The head of an indoor robot figure is a smooth painted ball, 228 mm in diameter, that parts in a vertical plane through its centre, and this is the half behind that plane; the other half meets it edge to edge over a strip bonded inside. With the ball's centre as datum and its own axis as upright, a neck 78 mm across enters at the bottom, where its middle line crosses the ball's axis 106.5 mm below the centre and leans back from it by 14 degrees as it rises, and a thin pair of loudspeaker wires must leave for each ear at 110 mm to the side, 26 mm behind and 12 mm up, where the ear will hide the place. We need 200 a year and can't afford a steel mould of this size.

Half a ball is widest at its rim, so it leaves a hollow tool without draft. That suits vacuum-formed ABS: the sheet's outside lies on the tool and comes out smooth for paint, and such a tool is cheap enough for 200 a year.

A half ball has twice the area of its opening, so the sheet thins to about half. It starts at 6 mm for a nominal wall of 3 mm. The inside scatters, which the adhesive under the seam strip has to take up.

The rim is routed 0.08 mm short of the parting plane, so the two halves close without forcing each other apart. The neck's opening is routed to a radius of 42 mm round the ball's axis, which leaves the leaning 78 mm neck free all round. Two 8 mm holes, drilled square to the surface, let the speaker wires into the ears.

CAD program (CadQuery, mm):

```python
"""Head rear."""

import cadquery as cq

SIDES = (1, -1)  # left, right
SEAM = 0.08
WALL = 3
LEAD_HOLE = 8
HEAD_R = 114
HEAD_CUT = 106.5
HEAD_OPENING_R = 42  # 1 to 3 clear of the neck
EAR_LEADS = [cq.Plane(origin=way * HEAD_R, normal=way) for way in (cq.Vector(s * 110, 26, 12).normalized() for s in SIDES)]  # in the head's frame


def half_room(side, low, high, reach=300):
    """All that lies before (-1) or behind (1) the parting, between two heights."""
    return (
        cq.Workplane("XY")
        .box(2 * reach, reach, high - low, centered=(True, False, False))
        .translate((0, min(side, 0) * reach + side * SEAM, low))
    )


def head_half(side):
    return (
        cq.Workplane("XY")
        .sphere(HEAD_R)
        .cut(cq.Workplane("XY").sphere(HEAD_R - WALL))
        .intersect(half_room(side, -HEAD_CUT, 2 * HEAD_R))
        .cut(cq.Workplane("XY").circle(HEAD_OPENING_R).extrude(-HEAD_R))
    )


head = head_half(1)
for lead in EAR_LEADS:
    head = head.cut(cq.Workplane(lead).circle(LEAD_HOLE / 2).extrude(12 / 2, both=True))

result = head
```
